Two parts of a robot arm meet with a 5 mm gap between them, through which a spanner reaches the coupling screws. In use the gap needs a cover. Datum: z = 0 at the edge of the fixed part.

- The fixed part has a land 112 mm in diameter from z = 0 to 5.5, then a shoulder 118 mm across.
- Opposite, at z = −5, is a rim 118 mm across. At one of the two places it turns at up to 180°/s.
- A rubber band 4 mm wide sits on the land against the shoulder and keeps the cover in place.
- With the band off, the cover must move back far enough for a spanner on screw heads 3.5 mm thick, which lie from z = −4 to −0.5.
- Dust, splashes, no lubrication.
- 2000 a year.

The cover may touch a rim that passes at up to 0.19 m/s, dry, so it is acetal, which slides on metal without grease.

It is a plain ring, 118 mm outside to lie flush with both neighbours and 112.3 mm inside to move freely on the land. It is 6.3 mm long. In place it reaches from z = −4.8 to 1.5: it stays 0.2 mm off the turning rim and rests 1.5 mm on the land, right against the band.

With the band off, it slides back to the shoulder and its front edge comes to z = −0.8. That opens 4.2 mm of the gap, nearly the whole height of the screw heads.

A rectangular section has nothing that needs a mould, so the ring is turned and parted off from tube.

CAD program (FreeCAD, mm):

```python
"""Elbow sliding ring. The edge of the fixed part, z = 0 in the brief, is at z = 12 here; z runs the same way."""

import FreeCAD as App
import Part
from FreeCAD import Vector


class Sizes:
    def __init__(self, d, pilot, disc, gap):
        self.d = d
        self.pilot = pilot
        self.disc = disc
        self.gap = gap


def coupling(**given):
    c = Sizes(**given)
    c.spigot = c.disc + c.gap
    c.cover = c.spigot + RING_LAP + BAND_WIDTH
    return c


RING_LAP = 1.5
BAND_WIDTH = 4
MID = coupling(d=118, pilot=112, disc=7, gap=5)


def section(points):
    """Half section of a round piece, from (radius, z) corners."""
    corners = [Vector(r, 0, z) for r, z in points]
    return Part.Face(Part.makePolygon(corners + corners[:1]))


def turned(points):
    return section(points).revolve(Vector(0, 0, 0), Vector(0, 0, 1), 360)


def ring(inside, outside, z0, z1):
    return [(inside / 2, z0), (outside / 2, z0), (outside / 2, z1), (inside / 2, z1)]


def sliding_ring_profile(c):
    return ring(c.pilot + 0.3, c.d, c.disc + 0.2, c.cover - BAND_WIDTH)


c = MID

result = turned(sliding_ring_profile(c))
Part.show(result)
```
